Two 6007 ball bearings share a 35 mm shaft inside a long housing. A nut at the rear end clamps their inner rings toward a shoulder at the front; allow 10 kN. The outer rings sit against two steps in the housing, nominally 194.5 mm apart, and each housing comes out slightly different.

We need the part that stands between the two inner rings, so that the nut's force does not go through the balls. The inner rings measure 35 mm inside, with corners rounded by 1 to 1.5 mm, and 46 mm outside. The housing's bore between the bearings is 54 mm. The part turns with the shaft, only a few degrees a second, in clean dry air and light grease. Two in each X-ray stand makes 240 a year.

A plain sleeve carries the force from ring to ring. Its ends must land on the flat of the inner rings, between the rounded corner, which can reach 38 mm, and the outside at 46 mm. Tube of 40 mm outside and 36 mm inside lands there with at least the outer half of its wall, and slides over the shaft with 0.5 mm all round. If it sits that far off centre, a quarter of the wall still lands on the narrow side.

Its section is 239 mm², so 10 kN makes 42 MPa. At the ends as little as 123 mm² lands, which makes 82 MPa, and up to twice that on the narrow side of a sleeve off centre, still under the 235 MPa at which mild steel yields. Mild steel is enough, and strength asks for no thicker wall. But the sleeve also gives: 42 MPa / 210,000 MPa × 194.5 mm is 0.04 mm.

Length is what matters. If the sleeve is shorter than the distance between the housing's steps, the nut loads the balls against each other. If it is longer, the outer rings have play. So I cut it from precision tube 1 mm too long, measure the housing it goes into, and face both ends square to the distance between the steps, 194.5 mm nominal, plus the 0.04 mm that the nut takes up. Blackening keeps rust off without adding a thick coat to the faces.

The part in CadQuery (millimetres):

```python
"""Bearing spacer."""

import cadquery as cq

NECK_L = 243
BALL_W = 14
NECK_GAP = 1.5
SPIGOT_L = 4
SHAFT_COLLAR_L = 24
FRONT_SEAT = SHAFT_COLLAR_L + 2
WHEEL_Z = NECK_GAP + NECK_L + SPIGOT_L  # the rear bearing's rear face, along the shaft from the front of its collar
SPACER_D, SPACER_WALL, SPACER_L = 40, 2, WHEEL_Z - FRONT_SEAT - 2 * BALL_W  # it leads the nut's force past the balls, and is faced to suit its housing


spacer = (
    cq.Workplane("XY")
    .circle(SPACER_D / 2)
    .circle(SPACER_D / 2 - SPACER_WALL)
    .extrude(SPACER_L)
)

result = spacer
```
